- This small gear takes torque from a brass wheel and drives the next wheel of a servo's train: 0.21 N m at stall, 795 rpm.
- Datum: upper face of the driven wheel, z counted downward.
- Driven wheel: hardened steel, 35 teeth, module 0.4, 20 degrees, shift -0.45, z 0 to 2.4, axes 9 mm apart. Reduction 3.5.
- Brass wheel: on the pinion's own axis, with a roof from z 3.05 to 4.65 that can take any hole up to 5 mm. The pinion must turn with it.
- Both turn on a fixed, hardened 2 mm pin, between a brass bush at z -0.15 and a plastic post at z 4.95.
- Grease for life, no seals. Make 100,000 a year.

A reduction of 3.5 from 35 teeth gives 10 teeth, shifted by +0.45 to thicken their roots.

The tooth load is 0.21 N m / 2 mm = 105 N on very small flanks. I estimate about 1,900 MPa of contact pressure at stall, to be tested, so the working teeth are case-hardened 16MnCr5. The tips are turned down to 5.08 mm, because a hard, pointed tip would chip.

The 2.03 mm bore is reamed and runs greased on the pin. Under the 3.36 mm root circle it leaves a rim of 0.67 mm.

At the lower end the teeth are turned down to 4.3 mm for 1.6 mm, the thickness of the brass roof. They enter a hole of the same form, so torque passes without a press fit on the bore. The last 0.15 mm is staked outward under the roof. A hard case would crack there, so the whole turned-down end is masked with copper while the working teeth are carburised. The overall length of 4.8 mm leaves 0.15 mm of end play at each end.

CAD program (CadQuery, mm):

```python
"""Pinion 2."""

import math
import cadquery as cq


class Mesh:
    def __init__(self, module, pinion, wheel, shift, face, backlash, topped=0):
        self.module, self.pinion, self.wheel, self.shift = module, pinion, wheel, shift
        self.face, self.backlash, self.topped = face, backlash, topped


BOTTOM_H = 5.5
SHELL_H = 15
SKIN = 0.8
HARD_TOPPED = 0.1  # in modules: a case-hardened pinion needs a land wide enough not to chip
MESH_0 = Mesh(0.3, 9, 47, 0.4, 1, 0.08)
MESH_1 = Mesh(0.3, 11, 49, 0.45, 1.8, 0.05)
MESH_2 = Mesh(0.4, 10, 35, 0.45, 2.4, 0.04, HARD_TOPPED)  # gear 2 to gear 3
MESH_3 = Mesh(0.5, 11, 34, 0.5, 4, 0.04, HARD_TOPPED)  # gear 3 to the output
PRESSURE_ANGLE, PINION_THINNED, ROOT_ROUND = 20, 0.02, 0.3  # the wheels take the rest of the backlash; ROOT_ROUND is in modules
END_PLAY = 0.15
THRUST_PLAY = 0.05
GEAR_GAP = 0.55
OUTPUT_GAP = 0.65
STUB_2 = 4.3
STAKE_H = 0.15
STAKE_OUT = 0.12
HAT_ROOF = 1.6
PIN_BORE = 2.03
BUSH_L = 2
EDGE = 0.15  # lead-in of small turned pieces
RELIEF_H = 1.1
MOTOR_SEAT_H = 0.4
CASE_SCREW = (2, 30, 3.3, 1.5)
Z_BOTTOM = CASE_SCREW[3] - RELIEF_H
Z_SHELL = Z_BOTTOM + BOTTOM_H
Z_DECK = Z_SHELL + SHELL_H
Z_MOTOR = Z_DECK + MOTOR_SEAT_H
Z_LOWER_BUSH = Z_MOTOR + SKIN
Z_GEAR_1 = Z_LOWER_BUSH + BUSH_L + END_PLAY - THRUST_PLAY
Z_GEAR_2 = Z_GEAR_1 + MESH_0.face + GEAR_GAP
Z_GEAR_3 = Z_GEAR_2 + MESH_1.face + GEAR_GAP
Z_HAT = Z_GEAR_3 + MESH_3.face
Z_WHEEL_3 = Z_HAT + OUTPUT_GAP
Z_TRAIN_TOP = Z_WHEEL_3 + MESH_2.face
PINION_2_L = Z_TRAIN_TOP - Z_HAT + HAT_ROOF + STAKE_H


def root_d(mesh):
    return mesh.module * (mesh.pinion - 2.5 + 2 * mesh.shift)


def pinion_tip_d(mesh):
    return mesh.module * (mesh.pinion + 2 + 2 * mesh.shift) - 2 * mesh.topped * mesh.module


def spur(mesh):
    """Outline of an involute pinion with round roots and a tooth on +x."""
    module, teeth = mesh.module, mesh.pinion
    alpha, pitch_r = math.radians(PRESSURE_ANGLE), module * teeth / 2
    base_r, root_r, tip_r = pitch_r * math.cos(alpha), root_d(mesh) / 2, pinion_tip_d(mesh) / 2
    thickness = module * (math.pi / 2 + 2 * mesh.shift * math.tan(alpha)) - PINION_THINNED

    def polar(r, angle):
        return r * math.cos(angle), r * math.sin(angle)

    def flank(r, side, turn):
        roll = math.acos(min(base_r / r, 1))
        half = thickness / (2 * pitch_r) + (math.tan(alpha) - alpha) - (math.tan(roll) - roll)
        return polar(r, turn + side * half)

    foot_r, pitch = root_r + ROOT_ROUND * module, 2 * math.pi / teeth
    mid_r = (foot_r + tip_r) / 2
    outline = cq.Workplane("XY").moveTo(*flank(foot_r, -1, 0))
    for k in range(teeth):
        turn = k * pitch
        outline = (
            outline
            .threePointArc(flank(mid_r, -1, turn), flank(tip_r, -1, turn))
            .threePointArc(polar(tip_r, turn), flank(tip_r, 1, turn))
            .threePointArc(flank(mid_r, 1, turn), flank(foot_r, 1, turn))
            .threePointArc(polar(root_r, turn + pitch / 2), flank(foot_r, -1, turn + pitch))
        )
    return outline.close()


def half_section(points):
    """Half of a turned piece's section, from (radius, height) corners."""
    return cq.Workplane("XZ").polyline(points).close()


def chamfered_bore(bore, length):
    r = bore / 2
    return half_section([(0, 0), (r + EDGE, 0), (r, EDGE), (r, length - EDGE), (r + EDGE, length), (0, length)])


mesh = MESH_2
length = PINION_2_L
stub_d = STUB_2
web = HAT_ROOF
bore = PIN_BORE

tip_r, stub_r, neck = pinion_tip_d(mesh) / 2 + EDGE, stub_d / 2, length - STAKE_H
stub = half_section([
    (stub_r, neck - web),
    (tip_r, neck - web),
    (tip_r, length),
    (stub_r + STAKE_OUT, length),
    (stub_r + STAKE_OUT, neck),
    (stub_r, neck),
])

result = (
    spur(mesh)
    .extrude(length)
    .cut(stub.revolve(360, (0, 0, 0), (0, 1, 0)))
    .cut(chamfered_bore(bore, length).revolve(360, (0, 0, 0), (0, 1, 0)))
)
```
